This flange closes the rear of a reducer's turning carrier. Measured back from the output face:

Four posts end at z 47.3. Each has an M6 thread at radius 39.6, 45 degrees from the x axis, and a 6.008 pin at the same radius, 28 degrees from it, standing out to z 65.3, with an M4 thread in that end to draw it by. A sliding cross at z 47 to 55 needs facing flats 24 apart, parallel to x. Main rollers, 7.5 thick, run between this part and a 108 track, and between this part and a fixed ring face at z 54. The 48 shaft runs in it on 4 x 6 rollers, which start at a shaft shoulder at z 56.6 and need a stop behind them. A fixed cover begins at z 66.5, with a groove to z 70.5 for bolt heads.

The cross brings 500 N m in an emergency; the axial rollers bring up to 17 kN, the radial ones up to 26.7 kN. All of it goes to the posts. It must come off again for overhaul. We build 600 a year.

Main rollers and shaft rollers both run on this part, so it is 100Cr6: turned, milled to four pads, drilled, hardened and ground.

The journal is 93. Behind it a collar 4.5 thick takes the axial rollers; 17 kN at 3.75 from its root bends it to about 65 MPa. The ground relief at that root sinks into the journal only, so the axial track keeps its full face.

The pads stand 7.8 high and meet the posts. Their flats guide the cross, and a 0.6 chamfer gathers in its rollers.

M6 x 30 bolts seat at z 64 and reach 13.3 into the posts. At 16 N m each clamps with about 16 / (0.2 × 0.006) = 13 kN, against a pull of 4.3 kN from the axial load. The pins can take the torque or the radial load alone: the larger, 26.7 / 4 = 6.7 kN each, is 236 MPa in shear. Their bores are 6.015, so the flange slides on over them; at overhaul they are drawn out first.

A 56 bore takes the shaft's rollers, and a 53 rib at z 62.7 stops them.

The model, in OpenSCAD:

```openscad
// Input flange.

$fn = 96;
eps = 0.01;

PLAY = 0.1;  // end play of each face in the stack
EDGE = 0.5;  // chamfer of rims and lead-ins
BREAK = 0.3;  // chamfer of small rims
MIDDLE = 36;
// the case's grooved rib, each axial ring and each cross
RIB_W = 22;
RING_W = 7;
CROSS_W = 8;
MAIN_D = 7.5;
RIB_Z = MIDDLE - RIB_W / 2;
RING_Z = RIB_Z - RING_W;
CROSS_Z = RIB_Z - CROSS_W;
COLLAR_Z = RING_Z - MAIN_D;  // axial track of the output flange
FLOOR_Z = CROSS_Z - PLAY;  // inner face of the output flange
RACE_D = 108;  // the fixed radial track round the main rollers
JOURNAL_D = RACE_D - 2 * MAIN_D;
COLLAR_D = RACE_D - 0.4;
TRACK_EDGE = 0.2;  // chamfer at the rims of the axial tracks
TRACK_ROOT = 0.3;  // how far outside the journal the relief meets the collar's face
RELIEF_R = 0.6;  // of the relief between journal and collar, which sinks into the journal only
SHAFT_D = 48;
ROLLER_D = 4;
SUPPORT_RACE_D = SHAFT_D + 2 * ROLLER_D;
SUPPORT_LEAD = 0.8;
SUPPORT_Z = 9.3;
SUPPORT_RIB_D = 53;
CARRIER_END_Z = 66;
POST_R = 39.6;
POST_W = 11.6;
PIN_ANGLE = 28;
BOLT_ANGLE = 45;
PAD_H = 7.8;
PAD_CORNER = 0.8;
JOINT_Z = 2 * MIDDLE - FLOOR_Z - PAD_H;  // where the posts meet the input flange's pads; they are ground to set the axial preload
BOLT_HOLE = 6.6;
BOLT_BORE = 11;
BOLT_SEAT_Z = 64;
PIN_D = 6;
PIN_BORE = PIN_D + 0.015;
REACH_R = 45.8;  // of the cross's arms; the lead-ins are cut out to here
ARM_W = 16;
GUIDE_W = ARM_W + 2 * ROLLER_D;  // between two pads
GUIDE_LEAD = 0.6;  // chamfer of each pad, which gathers in the rollers

// The depth of the same face in the rear half of the stack.
function behind(z) = 2 * MIDDLE - z;

function polar(radius, angle) = radius * [cos(angle), sin(angle)];

function arc(centre, radius, start, end, steps) =
    [for (i = [0:steps]) centre + polar(radius, start + (end - start) * i / steps)];

// The angle and its three mirror images.
function quadrants(angle) = [angle, 180 - angle, 180 + angle, 360 - angle];

BOLT_SPOTS = [for (angle = quadrants(BOLT_ANGLE)) polar(POST_R, angle)];
PIN_SPOTS = [for (angle = quadrants(PIN_ANGLE)) polar(POST_R, angle)];

// Half a turned section, from [radius, z] corners.
RELIEF = arc([JOURNAL_D / 2 + TRACK_ROOT, behind(COLLAR_Z) - RELIEF_R], RELIEF_R,
             180 + acos(TRACK_ROOT / RELIEF_R), 90, 24);
INPUT_OUTSIDE = concat(
    [[JOURNAL_D / 2 - BREAK, behind(FLOOR_Z)],
     [JOURNAL_D / 2, behind(FLOOR_Z) + BREAK]],
    RELIEF,
    [[COLLAR_D / 2 - TRACK_EDGE, behind(COLLAR_Z)],
     [COLLAR_D / 2, behind(COLLAR_Z) + TRACK_EDGE],
     [COLLAR_D / 2, CARRIER_END_Z - EDGE],
     [COLLAR_D / 2 - EDGE, CARRIER_END_Z]]);
INPUT_INSIDE = [
    [SUPPORT_RIB_D / 2, CARRIER_END_Z],
    [SUPPORT_RIB_D / 2, behind(SUPPORT_Z)],
    [SUPPORT_RACE_D / 2, behind(SUPPORT_Z)],
    [SUPPORT_RACE_D / 2, behind(FLOOR_Z) + SUPPORT_LEAD],
    [SUPPORT_RACE_D / 2 + SUPPORT_LEAD, behind(FLOOR_Z)]];

// A hole from z = 0 toward +z, chamfered at its mouth.
module through_hole(d, length, edge) {
    translate([0, 0, -eps]) {
        cylinder(d = d, h = length + 2 * eps);
        cylinder(r1 = d / 2 + edge + eps, r2 = d / 2, h = edge + eps);
    }
}

// A sketch in the first quadrant, and its three mirror images.
module four_fold() {
    for (x = [0, 1], y = [0, 1])
        mirror([x, 0]) mirror([0, y]) children();
}

// The feet of the posts: their flats guide the cross along x.
module flange_pads() {
    four_fold()
        offset(r = PAD_CORNER) offset(delta = -PAD_CORNER)
            intersection() {
                polygon(concat(
                    [for (a = [0:BOLT_ANGLE - 1]) polar(POST_R + POST_W / 2, a)],
                    arc(polar(POST_R, BOLT_ANGLE), POST_W / 2, BOLT_ANGLE, BOLT_ANGLE + 180, 48),
                    [for (a = [BOLT_ANGLE - 1:-1:0]) polar(POST_R - POST_W / 2, a)]));
                translate([0, GUIDE_W / 2]) square(2 * POST_R);
            }
}

// What the lead-ins take off two pairs of pads whose flats run along x and whose ends lie at z = 0.
module guide_lead() {
    wide = GUIDE_W / 2 + GUIDE_LEAD + eps;
    narrow = GUIDE_W / 2 - eps;
    rotate([90, 0, 90])
        linear_extrude(2 * REACH_R, center = true)
            polygon([[-wide, -eps], [wide, -eps],
                     [narrow, GUIDE_LEAD + eps], [-narrow, GUIDE_LEAD + eps]]);
}

module bolt_hole() {
    translate([0, 0, JOINT_Z - 1])
        cylinder(d = BOLT_HOLE, h = CARRIER_END_Z - JOINT_Z + 2);
    translate([0, 0, BOLT_SEAT_Z])
        cylinder(d = BOLT_BORE, h = CARRIER_END_Z - BOLT_SEAT_Z + 1);
}

difference() {
    union() {
        rotate_extrude($fn = 360) polygon(concat(INPUT_OUTSIDE, INPUT_INSIDE));
        translate([0, 0, JOINT_Z]) linear_extrude(PAD_H + eps) flange_pads();
    }
    translate([0, 0, JOINT_Z]) guide_lead();
    for (spot = BOLT_SPOTS)
        translate(spot) bolt_hole();
    for (spot = PIN_SPOTS)
        translate([spot.x, spot.y, JOINT_Z])
            through_hole(PIN_BORE, CARRIER_END_Z - JOINT_Z, EDGE);
}
```
